- Stiffens the joint between a yoke's horizontal beam and an upright, on the inner side.
- Datum: the line where the beam's top meets the upright's inner face.
- Both are 70 mm deep and each has three M4 threads, 19.5 mm from that line, at -22, 0 and 22 mm along it.
- Cable leads run along the front of the beam, so nothing may stand out past its 70 mm depth.
- A cradle swings above; the lowest 130 mm over the beam is free.
- The weight hung outside the upright bends the joint by about 3 N m. The upright's own foot dowels locate it and its foot screws hold it.
- Indoor use. 60 a year.

The foot dowels already locate the upright and the foot screws hold it, so this piece only has to resist its leaning. An angle with equal 30 mm legs, 8 mm thick and the full 70 mm long, does that. If it took the whole 3 N m, each row of three screws at 19.5 mm would share 3 / 0.0195 = 154 N.

It is milled from a block of 6061-T6 on three sides. That gives two square faces, which bent sheet would not give without later machining.

The M4 heads are sunk 4.5 mm and leave 3.5 mm of metal under them. Their counterbores end 7.5 mm from the other leg, which leaves room for the cutter and the key. The ends are flush with the beam, so the leads pass freely.

CAD program (build123d, mm):

```python
"""Yoke corner."""

from functools import cache
from build123d import *

WAYS = {"+X": (1, 0, 0), "-X": (-1, 0, 0), "+Y": (0, 1, 0), "-Y": (0, -1, 0), "+Z": (0, 0, 1), "-Z": (0, 0, -1)}


def on(side, level, points=((0, 0),)):
    """Places on the face that looks to `side`, their z pointing out of it; points give the other two coordinates."""
    k = "XYZ".index(side[1])
    return [Plane((*p[:k], level, *p[k:]), x_dir=(0, 1, 0) if k == 0 else (1, 0, 0), z_dir=WAYS[side]).location for p in points]


PITCH = {3: 0.5, 4: 0.7, 5: 0.8, 6: 1, 8: 1.25}
CLEARANCE = {3: 3.4, 4: 4.5, 5: 5.5, 6: 6.6, 8: 9}
COUNTERBORE = {3: 6, 4: 8, 5: 9.5, 6: 11, 8: 14}
SUNK = {m: m + 0.5 for m in PITCH}  # depth of a usual counterbore
YOKE_D = 70
CORNER_LEG = 30
CORNER_T = 8
CORNER_AT = 19.5
CORNER_SCREWS = (-22, 0, 22)


def cut_round(*outline):
    """Cuts a hole whose wall runs through the (diameter, depth) points."""
    points = [(0, 0, -outline[0][1]), *[(d / 2, 0, -z) for d, z in outline], (0, 0, -outline[-1][1])]
    add(Solid.revolve(Face(Wire.make_polygon(points)), 360, Axis.Z), mode=Mode.SUBTRACT)


def counterbored(places, m, through, sunk=None):
    sunk = sunk or SUNK[m]
    with Locations(*places):
        cut_round((COUNTERBORE[m], 0), (COUNTERBORE[m], sunk), (CLEARANCE[m], sunk), (CLEARANCE[m], through))


def block(x0, x1, y0, y1, z0, z1, mode=Mode.ADD):
    with Locations((x0, y0, z0)):
        Box(x1 - x0, y1 - y0, z1 - z0, align=Align.MIN, mode=mode)


CORNER_HOLES = on("+Z", CORNER_T, [(-CORNER_AT, y) for y in CORNER_SCREWS]), on("-X", -CORNER_T, [(y, CORNER_AT) for y in CORNER_SCREWS])


@cache
def make_corner_bracket(length):
    with BuildPart() as corner:
        block(-CORNER_LEG, 0, -length / 2, length / 2, 0, CORNER_T)
        block(-CORNER_T, 0, -length / 2, length / 2, 0, CORNER_LEG)
        for places in CORNER_HOLES:
            counterbored(places, 4, CORNER_T)
    return corner.part


result = make_corner_bracket(YOKE_D)
```
